In a robotic mower the cutter motor rises and falls through a sealed hole in the floor. This part carries it and is the surface that the seal wipes. Datum: spindle axis; z = 0 is the top of the blade shield hung below.

- Motor: 63 mm across, face at z = 3, spigot 25 mm. M4 threads: four on radius 22 at 45°, for the motor; four on radius 26 at 0° and 90°, for the shield.
- A lid closes the top at z = 103, with screw holes on radius 42 at 45°.
- The seal's lip, 72.4 mm inside when free, wipes from z = 13.5 to 48.5.
- Room: 78 mm diameter below z = 54; above it, 84 mm fore and aft by 94 mm across, between two guides.
- Two leads, 4 and 2.5 mm, leave forwards at z = 92.
- Load: 25 N hung weight, 0.5 N m braking torque.
- Splash and wet clippings from below.
- 10,000 a year.

The wiped band needs a smooth, round, nearly straight wall, and the inside must stay dry. A moulded cup in PA6-GF30 does both in one piece, with the stiffness to hold a motor.

Draft is the conflict: the mould wants taper and the seal does not. At 0.55° the radius grows by only 0.34 mm over the 35 mm of travel, and the lip stays 0.5 to 0.9 mm under size all the way.

The floor is 3 mm thick and the wall 3.2 mm. The eight screw holes could leak, so a groove for a 58 x 1.5 mm O-ring runs outside them all, under the motor's face. It is 1.15 mm deep and squeezes the cord by 23%.

Four lugs near the top take the lid's thread-forming screws. They start at z = 91, well above the floor hole. A notch 22 mm deep, open at the top, lets the leads out; it never comes down to the seal.

The part in OpenSCAD (millimetres):

```openscad
// Motor base. The cup that carries the cutter motor up and down.
//
// Z is the spindle and X points forwards; z = 69 here is z = 0 in the brief.

$fn = 96;

CUP_Z0 = 69;
CUP_Z1 = 172;
CUP_R = 36.6;
CUTTER_SCREWS_R = 22;
SHIELD_SCREWS_R = 26;
CARRIER_SCREWS_R = 42;

top_r = CUP_R + (CUP_Z1 - CUP_Z0) * tan(0.55);
cup_fn = 192;
eps = 1;

// A round boss or hole along Z, d across at its tip, which is below its root.
module peg(d, root, tip, draft = 1) {
    h = root - tip;
    translate([0, 0, tip])
        cylinder(h = h, r1 = d / 2, r2 = d / 2 + h * tan(draft));
}

// The cored hole for a thread-forming screw, with its lead-in; depth is downwards.
module pilot(screw, mouth, depth) {
    r = 0.39 * screw;
    translate([0, 0, mouth])
        rotate_extrude()
            polygon([
                [0, eps], [r + 0.5, eps], [r + 0.5, 0],
                [r, -0.5], [r - 0.1, -depth], [0, -depth]
            ]);
}

// A radial rib along X from r0 to r1, t thick at its tip.
module rib(r0, r1, t, root, tip, draft = 0.6) {
    foot = t / 2 + abs(tip - root) * tan(draft);
    translate([r0, 0, 0])
        rotate([90, 0, 90])
            linear_extrude(r1 - r0)
                polygon([[-foot, root], [foot, root], [t / 2, tip], [-t / 2, tip]]);
}

// Copies of the children at radius r, evenly spaced about Z.
module ring_of(r, count, start = 0) {
    for (k = [0 : count - 1])
        rotate(start + 360 * k / count)
            translate([r, 0, 0])
                children();
}

// Where the motor's lead leaves the cup.
module cup_notch() {
    translate([28, 0, 0])
        rotate([90, 0, 90])
            linear_extrude(16)
                polygon([
                    [-6, CUP_Z1 - 22], [6, CUP_Z1 - 22],
                    [8, CUP_Z1 + 1], [-8, CUP_Z1 + 1]
                ]);
}

module shell() {
    rotate_extrude($fn = cup_fn)
        polygon([
            [12.55, CUP_Z0],
            [CUP_R - 0.8, CUP_Z0],
            [CUP_R, CUP_Z0 + 1.5],
            [top_r, CUP_Z1],
            [top_r - 3.2, CUP_Z1],
            [CUP_R - 3.2, CUP_Z0 + 3],
            [12.55, CUP_Z0 + 3]
        ]);
}

// An O-ring round the motor's screws
module o_ring_groove() {
    rotate_extrude($fn = cup_fn)
        polygon([
            [28.8, CUP_Z0 + 4], [28.85, CUP_Z0 + 1.85],
            [30.75, CUP_Z0 + 1.85], [30.8, CUP_Z0 + 4]
        ]);
}

module cup() {
    difference() {
        union() {
            shell();
            ring_of(CARRIER_SCREWS_R, 4, 45)
                peg(6, CUP_Z1, CUP_Z1 - 12);
            for (a = [45 : 90 : 315])
                rotate(a)
                    rib(CUP_R, CARRIER_SCREWS_R, 2.8, CUP_Z1, CUP_Z1 - 11.5);
        }
        ring_of(CARRIER_SCREWS_R, 4, 45)
            pilot(2.9, CUP_Z1, 10.5);
        cup_notch();
        o_ring_groove();
        ring_of(CUTTER_SCREWS_R, 4, 45)
            peg(4.4, CUP_Z0 + 4, CUP_Z0 - 1, 0);
        ring_of(SHIELD_SCREWS_R, 4)
            peg(4.4, CUP_Z0 + 4, CUP_Z0 - 1, 0);
    }
}

cup();
```
